In a probe card, 128 bare live probes, 0.055×0.06 mm in section, need a front guide for their tips, in a central square ring of 32 a side at 0.2 mm pitch, opposite rows 8 mm apart. It sits on a 64 mm square spacer with a 14 mm square opening; from the centre of that face, two 2.5 mm dowels stand 2 mm high at (±28.5, 0), and ten 3.8 mm screw heads, 2 mm high, may shift 0.3 mm about (±28.5, ±28.5), (0, ±28.5), ±(28.5, 14) and ±(-14, 28.5). The probes bow 0.5 mm outwards up to height 2 mm, press 0.14 mm shoulders against the guide at 2.3 mm with about 6 mN each, and slide 0.125 mm and tilt at each touchdown; at 15 to 85 °C, nothing but tips may stand above 2.57 mm, on 200 cards a year.

Machinable ceramic insulates the live probes and holds their pitch: from 20 to 85 °C the rows part by under 5 ppm x 8 mm x 65 K = 0.003 mm. A sawn slice is ground, milled from both sides and drilled last.

At 2.5 mm thick, the plate hides the 2 mm screw heads and stays below the 2.57 mm limit. Its 4.4 mm wells give the heads their 0.3 mm of shift. A hole and a slot, 1 mm longer than wide for pitch errors, fit the dowels.

A 14 mm pocket makes room for the bows and leaves a 0.8 mm wall. Under the tips, a 2.5 mm wide groove thins this to 0.2 mm, which stops the shoulders at 2.3 mm and allows four times the tilt. The 0.1 mm round holes pass the probe's 0.081 mm diagonal but stop its shoulder. Eight counterbored M1.6 screws clamp it, so the ceramic needs no threads.

The model, in CadQuery:

```python
"""Tip guide plate."""

import cadquery as cq


def four(*points):
    """Each point and its mirror images about both axes."""
    return sorted({(i * x, j * y) for x, y in points for i in (1, -1) for j in (1, -1)})


def pinwheel(x, y):
    """A point at four quarter turns."""
    return [(x, y), (-y, x), (-x, -y), (y, -x)]


CLEAR = {1.6: 2, 2: 2.4, 3: 3.4}  # ISO 273 clearance holes
SLIP = 0.02
TRAVEL = 1  # a dowel's slot is so much longer than wide: it takes up pitch errors and heat
HEAD_R = 3.5
HEAD = 64
HEAD_GRID = 28.5
TIP_PLATE_T = 2.5
HEAD_SCREWS = four((HEAD_GRID, HEAD_GRID), (0, HEAD_GRID))
SPACER_SCREWS = pinwheel(HEAD_GRID, 14)
HEAD_PIN_D, HEAD_PINS = 2.5, four((HEAD_GRID, 0))
TIP_SCREWS, TIP_CBORE = four((15, 5.5), (5.5, 15)), (3.6, 1.7)
HEAD_WELL_D, PIN_WELL = 4.4, 1
MARK_D, MARK_AT, MARK_DEPTH = 1.5, (-3.5, 6), 0.2  # shows the corner of the chip's first pad
CAVITY, GUIDE_T = 14, 0.8  # room for the bows, and the guide walls
TIP_LAND, GROOVE_W, GROOVE_R = 0.2, 2.5, 3  # a groove thins the wall, so that the tips tilt and wipe without cocking
GUIDE_D = 0.1
PROBE_PITCH, PER_SIDE, PAD_ROW = 0.2, 32, 4  # the pad ring of one chip
PROBE_YS = [(i - (PER_SIDE - 1) / 2) * PROBE_PITCH for i in range(PER_SIDE)]
TIP_HOLES = [p for y in PROBE_YS for p in pinwheel(PAD_ROW, y)]


def rounded_block(size, height, radius):
    """A square block on the XY plane with rounded upright edges."""
    return (
        cq.Workplane("XY")
        .box(size, size, height, centered=(True, True, False))
        .edges("|Z")
        .fillet(radius)
    )


def tip_groove():
    size, depth = 2 * PAD_ROW + GROOVE_W, TIP_PLATE_T - TIP_LAND
    core = rounded_block(size - 2 * GROOVE_W, depth, GROOVE_R - GROOVE_W)
    return rounded_block(size, depth, GROOVE_R).cut(core)


pin_d = HEAD_PIN_D + SLIP

result = (
    rounded_block(HEAD, TIP_PLATE_T, HEAD_R)
    .cut(rounded_block(CAVITY, TIP_PLATE_T - GUIDE_T, HEAD_R))
    .cut(tip_groove())
    .faces(">Z")
    .workplane(origin=(0, 0, 0))
    # What locates a plate of the head on two dowels along x.
    .pushPoints(HEAD_PINS[:1])
    .hole(pin_d)
    .pushPoints(HEAD_PINS[1:])
    .slot2D(pin_d + TRAVEL, pin_d)
    .cutThruAll()
    .pushPoints(HEAD_SCREWS + SPACER_SCREWS)
    .hole(HEAD_WELL_D)
    .pushPoints(HEAD_PINS)
    .hole(HEAD_WELL_D, PIN_WELL)
    .pushPoints([MARK_AT])
    .hole(MARK_D, MARK_DEPTH)
    .pushPoints(TIP_HOLES)
    .hole(GUIDE_D)
    .pushPoints(TIP_SCREWS)
    .cboreHole(CLEAR[1.6], *TIP_CBORE)
)
```
